Design a leaf spring for a feeder that vibrates at 60 Hz. Its lower end is clamped to the base and its upper end to the moving tray; both ends stay parallel while the upper one moves 1.4 mm each way, square to the leaf, and 2.25 mm on rare overtravel. Each clamp face is 63.5 mm wide and 16 mm high. From the middle of the lower clamp, the upper one is 62 mm higher, and each has three M8 bolts 20 mm apart, the middle one on the centre line. With rigid clamps the leaf should have a stiffness of about 105 N/mm. It runs for thousands of millions of cycles in dry, dusty air. Each machine takes two, so 1,200 a year.

Between the clamps 46 mm are free. Steel of the right stiffness would be about 0.92 mm thick and see 3Etδ/L² = 383 MPa at every stroke, beside clamped edges that fret. Glass-reinforced plastic with its fibres along the leaf has 28 GPa. At 1.8 mm thick and 63.5 mm wide it gives Ebt³/L³ = 107 N/mm and sees 100 MPa, against 138 MPa for unlimited life.

On overtravel the same sum gives 161 MPa. Real clamps give a little and lower that, but overtravel has to stay rare.

The leaf is 78 mm long, so that it fills both clamps. Its 8.5 mm holes clear the bolts, since friction under the clamps should carry the load and not the holes' edges. The outline is routed from flat stock, which needs no tool of its own, and the corners are rounded by 0.5 mm.

The model, in build123d:

```python
"""Thick leaf spring. v runs up the leaf from midway between the clamps, 31 above the middle of the lower one, and y across it from the centre line; of CLAMP_VS only the difference counts."""

from build123d import *

CLAMP_VS = (42.5, 104.5)
CLAMP_H = 16
LEAF_W = 63.5
THICK_LEAF = 1.8
LEAF_CORNER_R = 0.5
SPRING_BOLT_YS = (-20, 0, 20)
M4, M5, M6, M8 = 4, 5, 6, 8
CLEARANCE = {M4: 4.5, M5: 5.5, M6: 6.6, M8: 8.5}
thickness = THICK_LEAF

span = CLAMP_VS[1] - CLAMP_VS[0]
with BuildPart() as leaf:
    with BuildSketch():
        RectangleRounded(LEAF_W, span + CLAMP_H, LEAF_CORNER_R)
        with Locations(*[(y, v) for y in SPRING_BOLT_YS for v in (-span / 2, span / 2)]):
            Circle(CLEARANCE[M8] / 2, mode=Mode.SUBTRACT)
    extrude(amount=thickness)

result = leaf.part
```
